Side member of a 0.3 kg tabletop robot, from table to head; the same piece serves both sides. Pupils rebuild it without glue. Datum: y = 0 at the cross plate's middle, forward negative; z = 0 at the table. Neighbours are 3 mm thick.

- Cross plate: fills z 0–7 and 72–90; the upright drops onto it.
- Base plate, z 5.5–8.5, and shelf, z 15.5–18.5, slide in from the front to y −25 and 30. Electronics need the space above the shelf, ahead of y 0, up to z 70.
- Front panel: inner face from (−39.5, 30), leaning back 7°; 20.5 mm slot 77.5 up.
- Back panel: from (60, 30), leaning forward 9°; slots 20 and 77.5 up.
- Head plates: y −29 and 38; slots at z 192.5.
- Head lid: underside z 223; 9.5 mm notches at y 5 and 18.
- Spacer at y 0: tabs 28.5 mm at z 185, 18 mm at z 155.
- A servo fills y 7–30, z 123–136; its lead reaches y 0.
- 6,000 a year.

Leg, body wall and head side are one piece, so no joint in the neck has to carry the head. It is laser-cut from 3 mm plywood. Both panel leans lie in the plane of this plate, so its tabs leave square to the panels with plain square-cut edges.

The five panel tabs are 20.5 mm long, with a 0.6 mm slit near each end so that they spring and can be pulled out again. Slots for crossing plates are 2.9 mm wide, 0.1 mm under the sheet, and the open ones have lead-ins.

The front is cut away from z 15.5 to 74 for the electronics. The toe left below carries the shelf. An opening over y −0.5 to 31.5 and z 118 to 142 clears the servo and its lead. Two windows lighten the wall and leave 10 mm rails along front and back. Beside the servo opening the middle spine narrows to 7.5 mm.

CAD program (build123d, mm):

```python
"""Upright. Toe, waist, body wall and head side in one; drawn in the robot's y and z."""

import math
from build123d import *

SHEET = 3  # basswood plywood as its batch measures, 2.7 to 3.2; slot widths and tab heights follow it, lengths and holes stay
GRIP = 0.1  # every slot is this much tighter than what it takes; the kit has no glue
SLOT = SHEET - GRIP
LEAD_IN = 0.5  # chamfer on tabs and slot mouths
TAB = 20.5  # spring tabs in face, chest and back
SLIT, SLIT_DEPTH, SLIT_IN = 0.6, 5, 2.3  # the slit near each end of a spring tab
SPLIT_DEPTH = 4  # the one slit in the middle of a split tab
CORNER = 2
TOE_Y, HEEL_Y = -45, 60
BASE_Z = 5.5
BASE_LAP_Y = -25
SHELF_Z = 15.5
SHELF_LAP_Y = 30
SHELF_TOP = SHELF_Z + SHEET
WAIST_Y, BAY_TOP = 10.5, 74  # the bay for the board, cut out of each upright
SERVO_WAY = (-0.5, 31.5, 118, 142)  # y and z of the room for the shoulder servo and its lead
BACK_WINDOW, SPINE_Y, WINDOW_RAIL = (52, 129), 8, 10  # up the back; the wood left before and behind it
CHEST_WINDOW = (53, 134)  # up the front, with the same wood left round it
FOOT_LAP_Z, FRAME_LAP_Z = 7, 90  # where the two halvings of upright and cross frame meet
HEM_Z = 30
FRONT_Y, FRONT_LEAN, BACK_LEAN = -39.5, 7, 9  # inner face at the hem; degrees from upright
CHEST_TAB = 77.5  # up the panel from the hem
BACK_TABS = (20, CHEST_TAB)
FACE_Y, HEAD_REAR, NECK_Z, HEAD_TOP = -29, 38, 171, 223
FACE_TAB_Z = 192.5
FINGER_L, FINGERS_Y = 9.5, (5, 18)  # the fingers that carry the head top
EAR_AT, EAR_D = (-8.5, 204.5), 8
CROWN_SLIT_Y, CROWN_SLIT_W, CROWN_SLIT_DEPTH = 30.5, 2.1, 8.5
SPACER_TABS = ((185, 28.5), (155, 18))  # height and length


def sin(degrees):
    return math.sin(math.radians(degrees))


def cos(degrees):
    return math.cos(math.radians(degrees))


def seat(origin, x_dir, z_dir):
    return Location(Plane(origin, x_dir, z_dir))


def point(place, *xyz):
    return (place * Pos(*xyz)).position


X = Vector(1, 0, 0)
FRONT = seat((0, FRONT_Y, HEM_Z), X, (0, -cos(FRONT_LEAN), sin(FRONT_LEAN)))
BACK = seat((0, HEEL_Y, HEM_Z), -X, (0, cos(BACK_LEAN), sin(BACK_LEAN)))


def outline(*corners, mode=Mode.ADD):
    area = sum(a[0] * b[1] - b[0] * a[1] for a, b in zip(corners, corners[1:] + corners[:1]))
    Polygon(*(corners if area > 0 else corners[::-1]), align=None, mode=mode)


def mirrored(half):
    return [*half, *[(-x, y) for x, y in reversed(half)]]


def patch(x0, x1, y0, y1, radius=0, mode=Mode.ADD):
    with Locations(((x0 + x1) / 2, (y0 + y1) / 2)):
        if radius:
            RectangleRounded(abs(x1 - x0), abs(y1 - y0), radius, mode=mode)
        else:
            Rectangle(abs(x1 - x0), abs(y1 - y0), mode=mode)


def holes(diameter, *places):
    with Locations(*places):
        Circle(diameter / 2, mode=Mode.SUBTRACT)


def tab(at, length, angle, sprung=False, split=False):
    """A tab that stands one sheet out of the edge at 'at', toward 'angle'."""
    half = length / 2
    with Locations(Location(at, angle - 90)):
        outline(*mirrored([(half, -1), (half, SHEET - LEAD_IN), (half - LEAD_IN, SHEET)]))
        if sprung:
            for x in (SLIT_IN - half, half - SLIT_IN):
                patch(x - SLIT / 2, x + SLIT / 2, SHEET - SLIT_DEPTH, SHEET + 1, mode=Mode.SUBTRACT)
        if split:
            patch(-SLIT / 2, SLIT / 2, SHEET - SPLIT_DEPTH, SHEET + 1, mode=Mode.SUBTRACT)


def mortises(length, *places, angle=90):
    with Locations(*places):
        Rectangle(length - GRIP, SLOT, rotation=angle, mode=Mode.SUBTRACT)


def halving(mouth, depth, angle):
    """An open slot for a crossing plate, from 'mouth' on the edge toward 'angle'."""
    half = SLOT / 2
    with Locations(Location(mouth, angle - 90)):
        outline(*mirrored([(half + LEAD_IN, -1), (half + LEAD_IN, 0), (half, LEAD_IN), (half, depth)]), mode=Mode.SUBTRACT)


def up_front(s):
    return point(FRONT, 0, s, 0).Y, point(FRONT, 0, s, 0).Z


def up_back(s):
    return point(BACK, 0, s, 0).Y, point(BACK, 0, s, 0).Z


front_neck, back_neck = up_front((NECK_Z - HEM_Z) / cos(FRONT_LEAN)), up_back((HEEL_Y - HEAD_REAR) / sin(BACK_LEAN))
with BuildSketch() as window:
    for side, (low, high) in ((1, map(up_back, BACK_WINDOW)), (-1, map(up_front, CHEST_WINDOW))):
        spine, rail = side * SPINE_Y, side * WINDOW_RAIL
        outline((spine, low[1]), (low[0] - rail, low[1]), (high[0] - rail, high[1]), (spine, high[1]))
    fillet(window.vertices(), CORNER)
with BuildPart() as upright:
    with BuildSketch() as plan:
        outline((TOE_Y, 0), (HEEL_Y, 0), (HEEL_Y, HEM_Z), back_neck, (HEAD_REAR, HEAD_TOP),
                (FACE_Y, HEAD_TOP), (FACE_Y, NECK_Z), front_neck, up_front((BAY_TOP - HEM_Z) / cos(FRONT_LEAN)),
                (SHEET, BAY_TOP), (WAIST_Y, SHELF_TOP + 1), (WAIST_Y, SHELF_Z), (TOE_Y, SHELF_Z))
        fillet(plan.vertices().group_by(Axis.Y)[0], 1)
        tab((FACE_Y, FACE_TAB_Z), TAB, 180, sprung=True)
        tab((HEAD_REAR, FACE_TAB_Z), TAB, 0, sprung=True)
        tab(up_front(CHEST_TAB), TAB, 180 - FRONT_LEAN, sprung=True)
        for s in BACK_TABS:
            tab(up_back(s), TAB, BACK_LEAN, sprung=True)
        for y in FINGERS_Y:
            tab((y, HEAD_TOP), FINGER_L, 90)
        halving((TOE_Y, BASE_Z + SHEET / 2), BASE_LAP_Y - TOE_Y, 0)
        outline((WAIST_Y - 1, SHELF_Z), (SHELF_LAP_Y, SHELF_Z), (SHELF_LAP_Y, SHELF_Z + SLOT), (WAIST_Y + LEAD_IN, SHELF_Z + SLOT),
                (WAIST_Y, SHELF_TOP + LEAD_IN), (WAIST_Y - 1, SHELF_TOP + LEAD_IN), mode=Mode.SUBTRACT)  # takes the shelf
        halving((0, 0), FOOT_LAP_Z, 90)
        halving((0, BAY_TOP), FRAME_LAP_Z - BAY_TOP, 90)
        for z, length in SPACER_TABS:
            mortises(length, (0, z))
        patch(*SERVO_WAY, radius=CORNER, mode=Mode.SUBTRACT)
        add(window.sketch, mode=Mode.SUBTRACT)
        holes(EAR_D, EAR_AT)
        with Locations((CROWN_SLIT_Y, HEAD_TOP)):
            Rectangle(CROWN_SLIT_W, 2 * CROWN_SLIT_DEPTH, mode=Mode.SUBTRACT)
    extrude(amount=SHEET)

result = upright.part
```
